- Carries the type, serial number and laser class on top of a pluggable fibre transceiver.
- It lies on a flat, nickel-plated zinc pad, 10.3 mm wide, that ends 47.5 mm behind the cage stop (the datum).
- A steel sleeve slides over it afterwards from the rear. The sleeve's inner lips are 10.6 mm apart. Its front flaps pass 0.45 mm above the pad and end in a V, 9.8 mm from the datum on the centreline and 14.3 mm at the sides.
- A 1.6 mm screw hole opens through the pad, 24.6 mm from the datum and 2.3 mm off centre; it should be closed.
- Case temperature 0 to 70 °C, handled by fingers.
- 200,000 a year.

White self-adhesive polyester, 0.1 mm thick, stands the heat and handling and is cut on a steel-rule die. Under the flaps it leaves 0.35 mm, so the sleeve passes without scraping the print.

The width of 9.6 mm leaves 0.35 mm of pad on each side for placing error and keeps the edges 0.5 mm from the sleeve's lips. At 37 mm long and stuck down from 9.0 mm behind the stop, its front edge lies under the flaps, where a finger can't lift it. Its rear edge stays 1.5 mm short of the pad's end. That length also covers the screw hole.

The corners are rounded to 1.2 mm, since square ones peel first.

The model, in CadQuery:

```python
"""Label. x runs to the rear from its front edge, which lies 9.0 mm behind the cage stop; z runs up from the pad."""

import cadquery as cq

LABEL_L = 37.0
LABEL_W = 9.6
LABEL_T = 0.1
LABEL_R = 1.2

result = (
    cq.Workplane("XY")
    .box(LABEL_L, LABEL_W, LABEL_T, centered=(False, True, False))
    .edges("|Z")
    .fillet(LABEL_R)
)
```
